A small gearbox turns the thumb of a prosthetic hand. We need the piece that closes its open side and carries one end of the idler shaft. Dimensions are from the idler's axis.

- The box's rim is 11.2 mm wide and runs from 13.9 mm below the axis to 13.1 mm above it, with 3 mm radii at the top. The box stands on a flat plate, level with the rim's lower end, and is screwed to it before this piece goes on.
- M1.6 threads lie on the centreline, 11.4 mm below and 10.4 mm above.
- The idler's journal is 1.98 mm in diameter and 1.55 mm long, and its shoulder runs against this piece.
- It turns at up to 10,500 rpm for about 2 s at a time, with up to 3 N across the shaft. Grease is allowed.
- From 6.6 mm below the axis downwards, the hand's frame stands 1.7 mm from the rim. Nothing may touch it.
- Yearly need: 500.

With 1.7 mm between rim and frame the plate must stay thin. A separate bush in it would add a piece and a fit for very little load. I make the whole lid of phosphor bronze, so the plate is the bearing. It is 1.5 mm thick, which takes all but 0.05 mm of the journal and leaves 0.2 mm to the frame.

The pressure is 3 N/(2 × 1.5 mm²) = 1 MPa and the surface speed about 1.1 m/s, which greased bronze bears for runs of 2 s. The bore is 2.02 mm, for 0.04 mm of play on the journal.

The outline is laser-cut to the box's rim, except at its lower edge. Bore and screw holes are then machined in a jig, because the idler's position sets the mesh of both gear stages. The screw holes are countersunk 0.94 mm deep, so the heads end flush and the lower one clears the frame.

The lower edge ends 13.7 mm below the axis, 0.2 mm above the plate under the box. Level with the rim, it would have no gap there: a lid cut slightly long would stand on that plate and push the idler out of place.

The model, in build123d:

```python
"""Transfer lid. X runs across the rim and Y up; the idler's axis is at x = -3.18, y = 66.4. The outer face, with the countersinks, is at z = 0."""

import math
from build123d import *

THUMB_AT = (17.5, 8.7)
THUMB_LEAN = 8
PRESS = 0.02
MODULE = 0.5
WHEEL_TEETH = 36
WORM_PITCH_D = 6
WHEEL_OFFSET = (MODULE * WHEEL_TEETH + WORM_PITCH_D) / 2
PLATFORM_Z = (49.7, 52.5)
WORM_Z = 61
WORM_Y = THUMB_AT[1] - WHEEL_OFFSET * math.cos(math.radians(THUMB_LEAN))
GEAR_MODULE = 0.3
PINION_TEETH = 12
GEAR_TEETH = 24
GEAR_CENTRES = GEAR_MODULE * (PINION_TEETH + GEAR_TEETH) / 2
IDLER_JOURNAL = 2
BOX_LID = 1.5
BOX_HALF = 5.6
BOX_TOP = 79.5
LID_SCREWS = (55, 76.8)
LID_GAP = 0.2  # to the plate under the box
Z = Vector(0, 0, 1)
CUT = Mode.SUBTRACT


def outline(points):
    """A sketch through (u, v) or (u, v, corner radius)."""
    with BuildSketch() as sketch:
        turn = sum(a[0] * b[1] - a[1] * b[0] for a, b in zip(points, [*points[1:], points[0]]))
        Polygon(*[p[:2] for p in (points if turn > 0 else points[::-1])], align=None)
        for u, v, r in (p for p in points if len(p) > 2 and p[2]):
            fillet(sketch.vertices().sort_by_distance((u, v, 0))[0], r)
    return sketch.sketch


def upright(sketch, z0, z1, mode=Mode.ADD):
    """Extrudes a sketch in (x, y) from z0 to z1."""
    return extrude(Plane.XY.offset(z0) * sketch, z1 - z0, dir=Z, mode=mode)


def peg(at, along, d, long, end=None):
    """A round or, with another diameter at its end, tapered pin."""
    plane = Plane(at, z_dir=along)
    return Solid.make_cone(d / 2, end / 2, long, plane) if end else Solid.make_cylinder(d / 2, long, plane)


def hole(at, along, d, deep, end=None):
    add(peg(at, along, d, deep, end), mode=CUT)


def sunk_head(d):
    return round(2.24 * d + 0.1, 2)


def countersunk(at, along, d, deep):
    head = sunk_head(d)
    hole(at, along, head, (head - 1) / 2, 1)
    hole(at, along, d + 0.2, deep)


GEAR_Z = [WORM_Z + k * GEAR_CENTRES for k in range(3)]  # gearhead, idler, motor


def lid_outline():
    """The box's rim, but clear of the plate on which the box stands."""
    foot = PLATFORM_Z[1] + LID_GAP
    return outline([(WORM_Y - BOX_HALF, foot), (WORM_Y + BOX_HALF, foot), (WORM_Y + BOX_HALF, BOX_TOP, 3), (WORM_Y - BOX_HALF, BOX_TOP, 3)])


with BuildPart() as lid:
    upright(lid_outline(), 0, BOX_LID)
    hole((WORM_Y, GEAR_Z[1], 0), Z, IDLER_JOURNAL + PRESS, 2)
    for z in LID_SCREWS:
        countersunk((WORM_Y, z, 0), Z, 1.6, 2)

result = lid.part
```
